In a motor's holding brake, a 24 V coil sits in an iron well, and this piece goes in under it to insulate it and to hold its connector while resin is poured. From the brake's axis the well spans radii of 24 to 35 mm and is 18.5 mm deep, with a 9 mm wide notch running out through the rim at 43.5 mm; the coil takes 16.2 mm of the depth and the resin above it 1 mm, with its surface sunk 0.3 mm. The connector is 6.4 mm wide, 6.5 mm long and 4.6 mm high, its back is 36.1 mm from the axis, and two 0.335 mm wires reach it from the coil's rim, 1 mm either side of the middle; 20,000 a year, at well over 100 °C.

Coil and resin leave 1 mm at the bottom of the well, so the carrier is a 1 mm PBT-GF30 floor, moulded in one straight pull. It has 0.1 mm of play at the well's inner and outer walls.

A tab 8.7 mm wide runs out along the 9 mm notch and stops the carrier from turning. It ends at 42.6 mm, level with the connector's front and inside the brake's rim.

On the tab, walls 3 mm high form a pocket 6.5 mm wide for the connector, open outward so that the plug can enter. The pocket's back wall has a 3.2 mm gap, through which both wires pass straight to their pins. Coil and connector can therefore be joined on the bench and lowered into the iron together.

CAD program (CadQuery, mm):

```python
"""Coil carrier. Lies under the coil, and holds its header in the notch."""

import cadquery as cq

BRAKE_COIL_IN = 24
BRAKE_COIL_OUT = 35
CARRIER_FLOOR = 1
LEAD_NOTCH = 9
BRAKE_HEADER = (6.4, 6.5, 4.6)
BRAKE_HEADER_Y = 36.1

width, length, height = BRAKE_HEADER

floor = (
    cq.Workplane("XY")
    .circle(BRAKE_COIL_OUT - 0.1)
    .extrude(CARRIER_FLOOR)
    .union(
        cq.Workplane("XY")
        .rect(LEAD_NOTCH - 0.3, BRAKE_HEADER_Y + length, centered=(True, False))
        .extrude(CARRIER_FLOOR)
    )
    .cut(cq.Workplane("XY").circle(BRAKE_COIL_IN + 0.1).extrude(CARRIER_FLOOR))
)

notch = cq.Workplane("XY", origin=(0, BRAKE_COIL_OUT, CARRIER_FLOOR))
header = cq.Workplane("XY", origin=(0, BRAKE_HEADER_Y, CARRIER_FLOOR))
holder = (
    notch.rect(LEAD_NOTCH - 0.3, BRAKE_HEADER_Y + length - BRAKE_COIL_OUT, centered=(True, False))
    .extrude(3)
    .cut(cq.Workplane("XY", origin=(0, BRAKE_COIL_OUT, CARRIER_FLOOR)).rect(width / 2, 2 * length).extrude(3))
    .cut(header.rect(width + 0.1, 2 * length, centered=(True, False)).extrude(3))
)

result = floor.union(holder)
```
